Close the underside of a bench robot's base and carry its electrics; 300 a year. Datum: mid-width at the deck's front edge; (x, y), y rearward.

The frame spans x ±344, y -54 to 575. Its threads: M8 for feet at (±320, 35 and 535); M4 at (±322; 110, 290, 470) and (0 and ±170, -39).

Fixings, M4 unless noted:
- supply plate (235 and 283, 94 and 456)
- drivers (±22 and ±66, 274 and 386)
- relay, fuses, filter: ±30 in x about (50, 490), (-50, 490), (258, 490)
- earth bar (-85 and -7, 550); earth stud (88, 548)
- circuit board, M3 (0 and ±85, 90 and 190)
- air valve, M3 (-250, 347.5 and 382.5)

The devices are screwed down from above. The feet are 20 high. A rear fan draws 38 m³/h, and air should enter at the front. Loaded, the machine weighs 85 kg.

A flat sheet is enough, since the frame stiffens its front and sides and the feet screw through it into the frame. Each foot's 210 N or so only squeezes the sheet. It is laser-cut from 2 mm DC01 steel and zinc-plated, 686 x 627, which keeps its edges 1 mm inside the frame.

The electrics are screwed down from above, where no hand reaches a loose nut. So 20 M4 and two M3 clinch nuts are pressed in from below, in 5.4 and 4.2 holes. They stand at most 2 mm proud, well within the feet's height. The circuit board's standoffs and the earth stud get plain clearance holes.

Air enters through fifteen slots of 60 x 4 near the front edge and crosses the electrics to the fan. Their 35 cm² keep 38 m³/h at about 3 m/s. Ribs of 8 mm remain between them.

CAD program (CadQuery, mm):

```python
"""Floor pan."""

import cadquery as cq

SIDES = (-1, 1)
CLEAR = {3: 3.4, 4: 4.5, 5: 5.5, 6: 6.6, 8: 9}
CLINCH = {3: (4.2, 6.3, 1.5), 4: (5.4, 7.9, 2)}  # clinch nuts: shank, body, height
FLOOR_T = 2
BASE_X, BASE_L = 344, 575  # half the width over the side members, and their length
APRON_Y = -54
FEET = [(s * 320, y) for s in SIDES for y in (35, 535)]
FLOOR_SCREWS = [(s * 322, y) for s in SIDES for y in (110, 290, 470)]
LIP_SCREWS = [(x, -39) for x in (-170, 0, 170)]
SUPPLY_PLATE_SCREWS = [(x, y) for x in (235, 283) for y in (94, 456)]
DRIVER_X = {"Z": -66, "Y1": -22, "X": 22, "Y2": 66}
DRIVER_Y = 330
DRIVER_HOLES = [(0, -56), (0, 56)]
DRIVERS_AT = [(x, DRIVER_Y) for x in DRIVER_X.values()]
RELAY_AT = (50, 490)
FUSES_AT = (-50, 490)
FILTER_AT = (258, 490)
LUG_HOLES = [(-30, 0), (30, 0)]
EARTH_BAR_AT = (-46, 550)
EARTH_BAR_HOLES = [(-39, 0), (39, 0)]
DUMP_AT, DUMP_HOLES = (-259, 365), [(9, -17.5), (9, 17.5)]
CLINCH_NUTS = SUPPLY_PLATE_SCREWS + [(a + x, b + y) for places, fixing in ((DRIVERS_AT, DRIVER_HOLES), ([RELAY_AT, FUSES_AT, FILTER_AT], LUG_HOLES), ([EARTH_BAR_AT], EARTH_BAR_HOLES))
                                     for a, b in places for x, y in fixing]
BOARD_AT = (0, 140)
BOARD_HOLES = [(x, y) for x in (-85, 0, 85) for y in (-50, 50)]
EARTH_AT = (88, 548)


def level(points, about):
    return [(about[0] + x, about[1] + y) for x, y in points]


floor = (
    cq.Workplane("XY")
    .moveTo(0, (APRON_Y + BASE_L) / 2)
    .rect(2 * BASE_X - 2, BASE_L - APRON_Y - 2)
    .extrude(FLOOR_T)
    .edges("|Z")
    .fillet(3)
)

for points, d in (
    (FEET, CLEAR[8]),
    (FLOOR_SCREWS + LIP_SCREWS + [EARTH_AT], CLEAR[4]),
    (level(BOARD_HOLES, BOARD_AT), CLEAR[3]),
    (CLINCH_NUTS, CLINCH[4][0]),
    (level(DUMP_HOLES, DUMP_AT), CLINCH[3][0]),
):
    floor = floor.cut(cq.Workplane("XY").pushPoints(points).circle(d / 2).extrude(FLOOR_T))

floor = floor.cut(
    cq.Workplane("XY").pushPoints([(12 * k, 30) for k in range(-7, 8)]).slot2D(60, 4, 90).extrude(FLOOR_T)
)  # air inlet

result = floor
```
